An indoor robot drives, steers and brakes through two of these, and 200 are needed a year. It sits on an aluminium rim 134 mm across and 36 mm wide. The rim has two grooves 2 mm deep and 4.15 mm wide, starting 5 and 27 mm from its inner face, and twelve pits 8 mm across round its middle, 2.5 mm deep with a drill point 2.4 mm deeper. The axle runs 75 mm above the floor. Load is 300 N, up to 390 N over bumps, with 22.3 N m of peak torque and side scrub when the robot turns on the spot. The swing arm adds 0.39 of the pull when the robot drives ahead, so a bump taken at peak torque brings 506 N. Friction of 0.6 on smooth hospital floors is assumed. Fixed parts leave 2.5 mm free beside the inner face and 7 mm beside the outer one.

Scrubbing on the spot would work a stretched-on ring loose, so the tyre is injection moulded round the rim and fills its grooves and pits. The grooves hold it sideways and the pits take the torque. Thermoplastic polyurethane wears slowly, and it can be moulded this way in one small tool.

The outside is 150 mm across, which leaves 8 mm of tread over the rim. The width equals the rim's 36 mm, so the side gaps stay as they are. The tread is crowned: its radius falls by 0.4 mm from the middle to each side. Over 18 mm that is 1.3 degrees, which also serves as draft, with the mould parting at the crown. The crown keeps contact near the middle of the tread, which shortens the scrub in a turn. The shoulders are rounded to 3 mm, so that no sharp edge tears.

The model, in CadQuery:

```python
"""Tyre. Slightly crowned, which is also its draft."""

import math
import cadquery as cq


def ring(diameter, count, first=0):
    """Points evenly spaced on a circle."""
    return [(diameter / 2 * math.cos(a), diameter / 2 * math.sin(a)) for a in (math.radians(first + 360 * k / count) for k in range(count))]


WHEEL_D = 150
WHEEL_W = 36
TYRE_ROUND = 3
RIM_D = 134
TREAD_GROOVES, TREAD_GROOVE_W, TREAD_GROOVE_D = (5, 27), 4.15, 130  # the tyre fills two grooves and a ring of pits in the rim
TREAD_PITS, PIT_D, PIT_DEPTH, DRILL_POINT = 12, 8, 2.5, 0.3


def turned(*profile):
    """A piece turned about Z from its half section, as (diameter, z) points."""
    points = [(d / 2, z) for d, z in profile]
    return cq.Workplane("XZ").polyline(points).close().revolve(360, (0, 0, 0), (0, 1, 0))


def sleeve(outside, bore, length):
    return turned((bore, 0), (outside, 0), (outside, length), (bore, length))


def pit_seats():
    return [cq.Plane(origin=(x, y, WHEEL_W / 2), xDir=(0, 0, 1), normal=(x, y, 0)) for x, y in ring(RIM_D, TREAD_PITS)]


def tread_keys():
    """What the tyre fills in the rim: the grooves hold it sideways, the drilled pits carry the torque."""
    pit = turned((0, -PIT_DEPTH - DRILL_POINT * PIT_D), (PIT_D, -PIT_DEPTH), (PIT_D, 1), (0, 1)).val()
    groove = sleeve(RIM_D + 2, TREAD_GROOVE_D, TREAD_GROOVE_W)
    keys = [groove.translate((0, 0, z)) for z in TREAD_GROOVES]
    keys += [cq.Workplane(obj=pit.moved(cq.Location(seat))) for seat in pit_seats()]
    return keys


shoulder = WHEEL_D - 0.8
tyre = (
    turned((RIM_D, 0), (shoulder, 0), (WHEEL_D, WHEEL_W / 2), (shoulder, WHEEL_W), (RIM_D, WHEEL_W))
    .edges("%CIRCLE")
    .edges(cq.selectors.RadiusNthSelector(1))  # the two shoulders, between the bore and the crown
    .fillet(TYRE_ROUND)
)
for key in tread_keys():
    tyre = tyre.union(key)

result = tyre
```
